- Insulates one tooth of a 200 V motor's stator and carries its coil: 33 turns of 1.0 mm wire, wound before the bobbin goes onto the tooth.
- Datum: the motor's axis. The tooth is 11 mm wide and its stack 54 long, within 0.25. The bobbin slides on from outside and stops on the tooth's shoe, 13 mm wide, at radius 39.
- A flat yoke face closes the space at radius 50.5. A 0.25 mm insulating paper has to fit between.
- Teeth stand every 30°, so each bobbin, with its coil and paper, must stay on its own side of the line midway to the next.
- Both wire ends leave outward, at the ends of the stack.
- The winding runs at up to 120 °C and is varnished in place.
- 240,000 a year.

One closed piece leaves no joint for the voltage to cross, and winding on a spindle needs no access to the slot. At this volume it is moulded. PA6-GF30 V0 stays stiff under winding tension and doesn't feed a flame.

The window measures 11.4 x 54.8 at the mouth that goes on first and narrows by 0.6° a side, which serves as draft and as a lead-in. The tube's side walls are 0.9 to 1.0 mm thick, because every tenth there is taken from the copper.

The flanges follow the widening slot: 20 mm wide inside, 25.6 outside. They thicken from 0.9 at the edge to 1.05 in the middle, and the tube's ends are crowned by 0.3, so that the side cores draw. Between the flanges 9 mm is left for wire. The back ends at radius 50.15, which leaves 0.35 for the paper.

An 8 mm gap at each end of the outer flange lets the wire out.

The part in CadQuery (millimetres):

```python
"""Bobbin. One piece all round its tooth, with the motor's axis as its origin; the leads leave by the gaps in the outer flange."""

import math
import cadquery as cq

SHEET = 0.5
STATOR_SHEETS = 108
STATOR_L = STATOR_SHEETS * SHEET
TOOTH_W = 11
SHOE_X = 39
YOKE_X = 50.5
PAPER_T = 0.25
BOBBIN_WALL, BOBBIN_PLAY, BOBBIN_DRAFT, BOBBIN_CROWN = 0.9, 0.1, 0.6, 0.3
BOBBIN_FROM, BOBBIN_TO = SHOE_X, YOKE_X - PAPER_T - 0.1
INNER_FLANGE, OUTER_FLANGE = (20, STATOR_L + 13), (25.6, STATOR_L + 17)
FLANGE_CROWN = 0.15  # the flanges thicken toward their middle, for draft
TUBE_W, TUBE_L = 13.2, STATOR_L + 2.6  # the bobbin's tube, on which the wire lies
LEAD_GAP_W, LEAD_GAP_AT = 8, STATOR_L / 2 + 3  # in the outer flange


def tube_section():
    """The outside of the bobbin's tube: crowned at its ends, for draft."""
    w, l = TUBE_W / 2, TUBE_L / 2
    points = [(w, -l), (w, l), (0, l + BOBBIN_CROWN), (-w, l), (-w, -l), (0, -l - BOBBIN_CROWN), (w, -l)]
    return cq.Sketch().polygon(points).vertices("<X or >X").fillet(1).reset()


def bobbin_window():
    """The room for the tooth, wider at the mouth that goes on first."""
    taper = (BOBBIN_TO - BOBBIN_FROM) * math.tan(math.radians(BOBBIN_DRAFT))
    return (
        cq.Workplane("YZ", origin=(BOBBIN_FROM, 0, 0))
        .rect(TOOTH_W + 2 * (BOBBIN_PLAY + taper), STATOR_L + 2 * (3 * BOBBIN_PLAY + taper))
        .extrude(BOBBIN_TO - BOBBIN_FROM, taper=BOBBIN_DRAFT)
    )


window = bobbin_window()
tube = cq.Workplane("YZ", origin=(BOBBIN_FROM, 0, 0)).placeSketch(tube_section()).extrude(BOBBIN_TO - BOBBIN_FROM)
lead_gaps = (
    cq.Workplane("YZ", origin=(BOBBIN_TO, 0, 0))
    .pushPoints([(0, OUTER_FLANGE[1] / 2), (0, -OUTER_FLANGE[1] / 2)])
    .rect(LEAD_GAP_W, OUTER_FLANGE[1] - 2 * LEAD_GAP_AT)
    .extrude(-2 * BOBBIN_WALL)
    .edges("|X")
    .fillet(1)
)

bobbin = cq.Workplane("XY")
for back, way, (width, length) in ((BOBBIN_FROM, 1, INNER_FLANGE), (BOBBIN_TO, -1, OUTER_FLANGE)):
    edge, middle = back + way * BOBBIN_WALL, back + way * (BOBBIN_WALL + FLANGE_CROWN)
    flange = (
        cq.Workplane("XY", origin=(0, 0, -length / 2))
        .polyline([(back, -width / 2), (edge, -width / 2), (middle, 0), (edge, width / 2), (back, width / 2)])
        .close()
        .extrude(length)
        .edges("|X")
        .fillet(2)
    )
    bobbin = bobbin.union(flange)

result = bobbin.union(tube).cut(window).cut(lead_gaps)
```
